Moist air at up to 75 °C has to get from a gel-staining chamber out through the back of the instrument. The chamber is polypropylene and has a 16 mm bore in its rear wall, drilled so that it falls 2.5° toward the back. From that bore's mouth on the inside, the instrument's back face lies 230 mm to the rear, and the opening there is 17 mm wide and centred 10 mm lower. Water condenses on the way and may not run back onto the dried film or into the case, where there are electrical parts. There is no pressure to speak of, and nothing hangs on it. The joint at the chamber must be tight. One goes into each of 400 instruments a year.

A straight piece of tube is enough, because the opening in the back is 10 mm lower than the chamber's bore. Over that distance it gives a fall of 2.5°, and condensate runs out of the back. A bend or a hose could sag and hold water.

I saw it from polypropylene tube, 16 mm outside with a 1 mm wall, which leaves a 14 mm bore. It fits the chamber's bore and is welded there, plastic to like plastic, so there is no seal to age. The length is 234 mm. That puts the end nearly 4 mm beyond the back face, so drops fall outside and don't creep along the panel. The ends are cut square.

The model, in CadQuery:

```python
"""Exhaust tube."""

import cadquery as cq

AIR_D = 16
EXHAUST_L = 234

d = AIR_D
bore = AIR_D - 2
height = EXHAUST_L

result = cq.Workplane("XY").circle(d / 2).circle(bore / 2).extrude(height)
```
